Closing the back of a servo motor, this bracket carries the rear bearing, the encoder and the power connector's box. Take the frame's end face as zero: the frame has a 161 mm register 5.2 mm deep, with a 1.5 mm O-ring in a step at its mouth for the bracket's face to squeeze, and four M8 threads on a 182 mm circle, at 31° and every quarter turn on. The bearing comes in a steel sleeve of 67.09 by 20 mm that ends at 19.9 mm, and a 22 mm coupling hub turns behind it. The encoder seats at 29.5 mm with a 50 mm pilot 5.5 mm long, a 1.5 mm O-ring, four M4 screws on a 95 mm circle at 45° and a 3 mm dowel at radius 43.5 mm, 28°. The box stands 88 mm above the axis, centred at 15 mm, on four M5 screws spaced 70 by 19.4 mm; its leads and an M4 earth screw need an opening of up to 54 by 21 mm. The sleeve presses with 2750 N, the frame may reach 110 °C, coolant splashes the outside, and the yearly need is 20,000.

One die casting in A380 brings all these seats together. The fits are then turned, and the box's seat is milled.

The sleeve is pressed with 0.12 mm into a bore of 66.97 mm. At 110 °C the aluminium has outgrown it by 67 × 11e-6 × 90 = 0.07 mm, which leaves about 0.04 mm at a middling fit. A plain 67 mm bore would not do: with the bore to H6 and the sleeve to js6, its slackest fit presses by only 0.06 mm when cold, so at 110 °C the grip is gone and the sleeve can creep. At 66.97 mm the slackest fit keeps about 0.025 mm at 110 °C, and the tightest puts about 85 MPa into the cold boss, against a yield of some 160 MPa. The grip when hot is still to be tested. Seven ribs brace its boss to the outer wall. The eighth place, at the top, stays free for the power leads.

A slide in the die forms the window under the box, 54 by 19 mm. A tongue 9 mm wide reaches into it and carries the earth screw on the same machined, bare face as the box.

The encoder's bore has a step 1.15 mm deep at its mouth, which squeezes the O-ring end-on. The dowel hole fixes the encoder's angle.

Pockets 24 mm deep core the heavy corners from behind, and a ring-shaped recess thins the wall round the encoder's bore. Both keep the casting's walls even.

The part in build123d (millimetres):

```python
"""Rear bracket.

Z runs to the rear along the motor's axis, counted from the motor's mounting face; the frame's end face, the brief's zero, lies at Z = 75.5. Y points up.
"""

import math
from build123d import *

FLANGE = 176
FLANGE_CORNER_D = 230
AXIS_H = FLANGE / 2
FRAME_Z1 = 75.5
REAR_Z = 105
BASE_Z = 113.5
POWER_Z = 80
STOCK = 0.6  # on the machined faces of die castings
PLAY = 0.04  # off a spigot's diameter
LEAD = 0.5  # lead-in chamfers
TAP_DRILL = {3: 2.5, 4: 3.3, 5: 4.2, 8: 6.8}
CLEAR = {3: 3.4, 4: 4.5, 5: 5.5, 8: 9}
GLAND_W = 2.2
GLAND_DEPTH = 1.15
BODY_W, FACE_W, EDGE_R = 168, 116, 2
SCOOP_BEVEL, SCOOP_R = 8, 13  # room for the washers of the M12 bolts
TIE_PCD, TIE_ANGLE = 182, 31  # four M8 screws at each end, in a pinwheel
REAR_REGISTER_D = 161
SHEET_T = 0.35
SHEETS = 120
STACK = SHEETS * SHEET_T  # height of the stator's stack of sheets in the frame; it ends 1 mm short of this bracket's spigot
STACK_Z0 = 27.5
STACK_Z1 = STACK_Z0 + STACK
REAR_BEARING, REAR_BEARING_Z = (25, 62, 17), 76
SLEEVE_D = 66.97  # the bore for the 67.09 sleeve; even the slackest fit still presses at 110 C
SLEEVE_L = 20
WAVE_ROOM = 2.4
WAVE_Z = REAR_BEARING_Z + REAR_BEARING[2]
RIB_T = 3
REAR_SPIGOT_Z, REAR_ROOM_R, REAR_WALL_Z = STACK_Z1 + 1, 77.2, 100.5
REAR_FLOOR_Z = WAVE_Z + WAVE_ROOM
REAR_BOSS_R, REAR_BOSS_Z, REAR_RIB_Z, SHAFT_HOLE_D = 38.5, REAR_FLOOR_Z - SLEEVE_L, 92, 30
ENCODER_PILOT_D, ENCODER_RECESS_Z = 50, 98.5
MOAT_R0, MOAT_R1, MOAT_Z = 29.5, 35.5, 99  # cores the wall behind the bearing
DOWEL_D = 3
DOWEL_DEPTH = 4.5
DOWEL_R = 43.5
DOWEL_ANGLE = 28
WINDOW_W, WINDOW_L, WINDOW_R = 54, 19, 1.5
EARTH_X, EARTH_TONGUE_W = -21.5, 9  # the earth screw stands on a tongue in the window, on the bare face of the box's seat
REAR_POCKET_WALL, REAR_POCKET_Z, SEAT_POCKET_D = 3.2, 81, 9
FOOT_W = 82
FOOT_Z = 90.5
BOX_SCREW_PITCH = (70, 19.4)
BASE_PCD = 95
LOW = (Align.CENTER, Align.CENTER, Align.MIN)
HIGH = (Align.CENTER, Align.CENTER, Align.MAX)
TOP_FACE = Plane((0, AXIS_H, POWER_Z), x_dir=(1, 0, 0), z_dir=(0, 1, 0))  # where the power box stands
FOOT_Y = POWER_Z - FOOT_Z


def polar(r, angle):
    return r * math.cos(math.radians(angle)), r * math.sin(math.radians(angle))


def four(pcd, angle):
    return [polar(pcd / 2, angle + 90 * k) for k in range(4)]


def square(pitch_x, pitch_y, y=0):
    return [(i * pitch_x / 2, y + j * pitch_y / 2) for i, j in ((1, 1), (-1, 1), (-1, -1), (1, -1))]


def level(z):
    return Plane.XY.offset(z)


def outline(points, plane=Plane.XY):
    """A closed sketch through corners (x, y), or (x, y, radius) where they are rounded."""
    with BuildSketch(plane) as sketch:
        with BuildLine():
            Polyline([p[:2] for p in points], close=True)
        make_face()
        for x, y, radius in (p for p in points if len(p) > 2):
            fillet(sketch.vertices().sort_by_distance((x, y, 0))[0], radius)
    return sketch.sketch


def section(points):
    """Half a section (r, z), to be revolved about Z."""
    return outline(points, Plane.XZ)


def bore(d, z0, z1):
    return section([(0, z0), (d / 2, z0), (d / 2, z1), (0, z1)])


def gland(d, z, way):
    """The mouth of a bore that goes in from station z: a step for the O-ring, then a lead-in for the spigot."""
    r, floor = d / 2, z + way * GLAND_DEPTH
    return [(r + GLAND_W, z), (r + GLAND_W, floor), (r + 0.3, floor), (r, floor + way * 0.3)]


def tapped(size, thread, drill):
    """A blind tapped hole that goes down from z = 0."""
    r, core = size / 2, TAP_DRILL[size] / 2
    with BuildPart() as hole:
        revolve(section([(0, 1), (r, 1), (r, -thread), (core, -thread), (core, -drill), (0, -drill - 0.36 * core)]), Axis.Z)
    return hole.part


def pocket(sketch, depth, direction, draft, radius=0.7):
    """What a die's core leaves empty: drafted, and rounded at its floor."""
    with BuildPart() as room:
        extrude(sketch, depth, dir=direction, taper=draft)
        fillet(room.edges().group_by(Axis((0, 0, 0), direction))[-1], radius)
    return room.part


def cast_rib(r0, r1, floor, crest):
    """A drafted rib along X, blended into the wall that it stands on."""
    root, foot = RIB_T / 2 + 0.3, floor + math.copysign(1, floor - crest)
    side = [(root + 1.5, foot), (root + 1.5, floor), (root, floor, 1), (root - 0.35, crest, 0.8)]
    with BuildPart() as rib:
        extrude(outline(side + [(-y, *rest) for y, *rest in side[::-1]], Plane.YZ.offset(r0)), r1 - r0, dir=(1, 0, 0))
    return rib.part


def body_outline(z, bevelled=False):
    """The cross that frame and brackets share: a square with its corners scooped out for the mounting bolts."""
    with BuildSketch(level(z)) as sketch:
        Rectangle(BODY_W, FACE_W)
        Rectangle(FACE_W, FLANGE)
        corners = sketch.vertices().sort_by_distance((0, 0, 0))
        fillet(corners[4:], EDGE_R)
        scoops = sketch.vertices().sort_by_distance((0, 0, 0))[:4]
        if bevelled:
            chamfer(scoops, SCOOP_BEVEL)
            fillet(sketch.vertices().sort_by_distance((0, 0, 0))[:8], EDGE_R)
        else:
            fillet(scoops, SCOOP_R)
    return sketch.sketch


BOX_SCREWS, EARTH_SCREW, DOWEL = square(*BOX_SCREW_PITCH, FOOT_Y), (EARTH_X, FOOT_Y), polar(DOWEL_R, DOWEL_ANGLE)


def rear_pockets(z):
    """Pockets that core the heavy corners from behind."""
    inner, end = REAR_ROOM_R + REAR_POCKET_WALL, FACE_W / 2 - REAR_POCKET_WALL - 0.5
    boss = polar(TIE_PCD / 2, TIE_ANGLE)[1] - 6.6

    def beside_room(v0, v1, outer):
        return outline([*((math.sqrt(inner**2 - v**2), v, 1.5) for v in (v1, (v0 + v1) / 2, v0)), (outer, v0, 1.5), (outer, v1, 1.5)])

    with BuildSketch(level(z)) as pockets:
        for angle, half, start in ((0, BODY_W / 2, 23), (90, AXIS_H, FOOT_W / 2), (180, BODY_W / 2, 23), (270, AXIS_H, 2)):
            with Locations(Rot(0, 0, angle)):
                add(beside_room(-end, -start, half - REAR_POCKET_WALL - 0.5))
                if start < boss:
                    add(beside_room(start, boss, half - REAR_POCKET_WALL - 0.5))
                add(outline([(*polar(inner + out, TIE_ANGLE + turn), 1.6) for out, turn in ((0, 3), (7, 5.5), (4, 13), (0, 13))]))
        with Locations(polar(inner + 2.4, 90 + TIE_ANGLE - 2.2)):
            Circle(2.4)
    return pockets.sketch


def rear_slide_cores():
    """What the die's slide forms under the power box: the window for the plug, two pockets and the leads of five screw holes."""
    top = TOP_FACE.offset(1.1)
    with BuildPart() as cores:
        with BuildSketch(top) as window:
            with Locations((0, FOOT_Y)):
                Rectangle(WINDOW_W, WINDOW_L)
            with Locations((EARTH_X + EARTH_TONGUE_W / 2, FOOT_Y)):
                Rectangle(WINDOW_W / 2, EARTH_TONGUE_W, align=(Align.MAX, Align.CENTER), mode=Mode.SUBTRACT)
            fillet(window.vertices(), WINDOW_R)
        extrude(amount=-19, taper=2.2)
        with Locations(top):
            with Locations([(side * BOX_SCREW_PITCH[0] / 2, FOOT_Y) for side in (1, -1)]):
                Cone(SEAT_POCKET_D / 2 - 0.7, SEAT_POCKET_D / 2, 13, align=HIGH)
            with Locations(BOX_SCREWS):
                Cone(1.3, 1.9, 13.5, align=HIGH)
            with Locations(EARTH_SCREW):
                Cone(1.25, 1.6, 9, align=HIGH)
    return cores.part


def rear_casting():
    seat, spigot, pilot = SLEEVE_D / 2 - STOCK, REAR_REGISTER_D / 2 + STOCK, ENCODER_PILOT_D / 2 - STOCK
    face, back, floor = FRAME_Z1 - STOCK, REAR_Z + STOCK, REAR_FLOOR_Z - STOCK
    with BuildPart() as casting:
        extrude(body_outline(face), back - face, taper=0.9)  # the sides have draft
        with BuildSketch(level(face)), Locations((0, AXIS_H - 2)):  # stock for the box's seat
            Rectangle(FOOT_W + 2, 6)
        extrude(amount=back - face, taper=0.9)
        revolve(bore(2 * REAR_ROOM_R + 4, face, back), Axis.Z, mode=Mode.SUBTRACT)
        revolve(section([  # spigot, rear wall, encoder recess and bearing boss
            (REAR_ROOM_R, REAR_SPIGOT_Z), (spigot, REAR_SPIGOT_Z), (spigot + 0.2, face, 0.8), (spigot + 1.5, face), (spigot + 1.5, back),
            (MOAT_R1, back), (MOAT_R1 - 0.4, MOAT_Z, 1.5), (MOAT_R0 + 0.4, MOAT_Z, 1.5), (MOAT_R0, back), (pilot, back),
            (pilot - 0.4, ENCODER_RECESS_Z, 0.8), (SHAFT_HOLE_D / 2, ENCODER_RECESS_Z), (SHAFT_HOLE_D / 2 - 0.3, floor), (seat - 0.7, floor, 0.8), (seat, REAR_BOSS_Z),
            (REAR_BOSS_R, REAR_BOSS_Z, 0.8), (REAR_BOSS_R + 0.8, REAR_WALL_Z, 2), (REAR_ROOM_R - 0.9, REAR_WALL_Z, 2)]), Axis.Z)
        with PolarLocations(0, 7, start_angle=135, angular_range=315):  # the top stays free for the leads
            add(cast_rib(REAR_BOSS_R - 1.5, REAR_ROOM_R + 1.5, REAR_WALL_Z, REAR_RIB_Z))
        for places, z, r in ((four(BASE_PCD, 45), REAR_RIB_Z - 2, 4.2), ([DOWEL], REAR_Z - DOWEL_DEPTH - 2.5, 3.2)):  # bosses for the encoder's screws and dowel
            with Locations([(x, y, z) for x, y in places]):
                Cone(r, r + 0.5, REAR_WALL_Z + 1 - z, align=LOW)
        with Locations([(x, y, face) for x, y in four(TIE_PCD, TIE_ANGLE)]):  # cored screw holes
            Cone(CLEAR[8] / 2 - 0.3, CLEAR[8] / 2 - 1.3, back - face, align=LOW, mode=Mode.SUBTRACT)
        add(pocket(rear_pockets(back), back - REAR_POCKET_Z, (0, 0, -1), 1.6), mode=Mode.SUBTRACT)
        add(rear_slide_cores(), mode=Mode.SUBTRACT)
    return casting.part


REAR_SPIGOT_R = (REAR_REGISTER_D - PLAY) / 2
REAR_SPIGOT = [(REAR_SPIGOT_R - LEAD, REAR_SPIGOT_Z), (REAR_SPIGOT_R, REAR_SPIGOT_Z + LEAD), (REAR_SPIGOT_R, FRAME_Z1)]
REAR_SEAT = [(SLEEVE_D / 2 + LEAD, REAR_BOSS_Z), (SLEEVE_D / 2, REAR_BOSS_Z + LEAD), (SLEEVE_D / 2, REAR_FLOOR_Z), (SHAFT_HOLE_D / 2 - 1, REAR_FLOOR_Z)]
REAR_PILOT_BORE = [*gland(ENCODER_PILOT_D, REAR_Z, -1), (ENCODER_PILOT_D / 2, ENCODER_RECESS_Z), (ENCODER_PILOT_D / 2 - 2, ENCODER_RECESS_Z)]
DOWEL_PRESS, DOWEL_ROOM = 0.01, 0.7  # off the holes of all dowels, and under their ends
BASE_THREAD, BOX_THREAD, EARTH_THREAD = (9.5, 12), (9.5, 12.5), (7.5, 9.7)  # thread, drill

far = FLANGE_CORNER_D
with BuildPart() as bracket:
    add(rear_casting())
    revolve(section([(0, REAR_SPIGOT_Z), *REAR_SPIGOT, (far, FRAME_Z1), (far, 60), (0, 60)]), Axis.Z, mode=Mode.SUBTRACT)
    revolve(section([(0, REAR_BOSS_Z), *REAR_SEAT, (0, REAR_FLOOR_Z)]), Axis.Z, mode=Mode.SUBTRACT)
    revolve(section([(0, ENCODER_RECESS_Z), *REAR_PILOT_BORE[::-1], (far, REAR_Z), (far, BASE_Z), (0, BASE_Z)]), Axis.Z, mode=Mode.SUBTRACT)
    with Locations(four(TIE_PCD, TIE_ANGLE)):
        Hole(CLEAR[8] / 2, 2 * REAR_Z)
    with Locations([(x, y, REAR_Z) for x, y in four(BASE_PCD, 45)]):
        add(tapped(4, *BASE_THREAD), mode=Mode.SUBTRACT)
    with Locations((*DOWEL, REAR_Z)):
        Hole((DOWEL_D - DOWEL_PRESS) / 2, DOWEL_DEPTH + DOWEL_ROOM)
    with Locations(TOP_FACE):  # seat of the power box
        Box(FLANGE, FLANGE, 5, align=LOW, mode=Mode.SUBTRACT)
        with Locations(BOX_SCREWS):
            add(tapped(5, *BOX_THREAD), mode=Mode.SUBTRACT)
        with Locations(EARTH_SCREW):
            add(tapped(4, *EARTH_THREAD), mode=Mode.SUBTRACT)

result = bracket.part
```
